For a positioner headstock: a plate that closes the housing's front and holds two brush holders in place. The brushes press forward on a rotating copper ring.

All positions are from the spindle axis. The housing's machined front face is 292 mm square, with four M8 threads on a 260 mm square. A reducer flange, 190 mm across and 18 thick, stands on that face and must stay clear. The brush holders are 42 mm across and pass through the plate at radius 119 mm, at 240 and 300 degrees. Behind the plate they stand in 46 mm holes, which open into the housing. Each has a flange in front with two M5 screws, 31 mm to either side of its centre, at right angles to the radius.

The ring's back face turns 36.2 mm in front of the housing. Spatter and dust get here. One per machine, 150 a year.

Everything here is flat, so the plate is cut by laser from S235, tapped and coated. It measures 292 mm square, like the face that it covers, with a small ear on each side.

The 192 mm centre hole clears the reducer flange by 1 mm. For the brush holders I cut two slots, 44 mm wide, which open into that hole and end 141 mm from the axis. They leave 1 mm round each holder. Closed holes would leave only a thin sliver of steel toward the centre. But the plate alone doesn't quite close the housing: where a holder's flange doesn't cover its slot, a gap of 1 to 2 mm leads past the holder, and would let dust and spatter in. So I have it filled with polyurethane sealant all round when the holders are fitted. What squeezes out toward the reducer flange, 3 mm from the holder, is wiped off. A holder that has to come off later must first be cut free. Silicone won't do here: its vapour makes brushes wear fast.

The plate is 12.7 mm thick, which gives the M5 holes 2.5 diameters of thread without nuts behind. It also leaves 23.5 mm between plate and ring for the holders. Between each M5 thread and its slot, 6.5 mm of steel remains. Four 9 mm holes take the M8 screws.

The part in CadQuery (millimetres):

```python
"""Front plate."""

import cadquery as cq

PLATE_13 = 12.7
CLEARANCE = 9  # M8
J3_REDUCER_OD = 190

HEAD_HALF = 148
BRUSH_R = 119
BRUSH_ANGLES = (240, 300)
BRUSH_HOLDER_D = 42
BRUSH_EARS = [(0, -31), (0, 31)]
BRUSH_SCREW_D = 5

half = HEAD_HALF - 2

blank = (
    cq.Workplane("XY")
    .box(2 * half, 2 * half, PLATE_13, centered=(True, True, False))
    .edges("|Z")
    .fillet(10)
    .union(cq.Workplane("XY").box(2 * (half + 10), 36, PLATE_13, centered=(True, True, False)))
    .edges("|Z")
    .filter(lambda e: abs(e.Center().y) < 20)
    .fillet(3)
)

holes = (
    cq.Workplane("XY")
    .circle((J3_REDUCER_OD + 2) / 2)
    .extrude(PLATE_13)
    .union(cq.Workplane("XY").rarray(260, 260, 2, 2).circle(CLEARANCE / 2).extrude(PLATE_13))
)

# The gap round each brush holder is filled with polyurethane sealant at fitting, never with silicone
notch = (
    cq.Workplane("XY")
    .box(BRUSH_R + BRUSH_HOLDER_D / 2 + 1 - 60, BRUSH_HOLDER_D + 2, PLATE_13, centered=(False, True, False))
    .edges("|Z")
    .fillet(16)
    .translate((60, 0, 0))
)
brush_taps = (
    cq.Workplane("XY")
    .pushPoints([(BRUSH_R + u, v) for u, v in BRUSH_EARS])
    .circle(BRUSH_SCREW_D / 2)
    .extrude(PLATE_13)
)

piece = blank.cut(holes)
for angle in BRUSH_ANGLES:
    piece = piece.cut(notch.rotate((0, 0, 0), (0, 0, 1), angle))
    piece = piece.cut(brush_taps.rotate((0, 0, 0), (0, 0, 1), angle))

result = piece
```
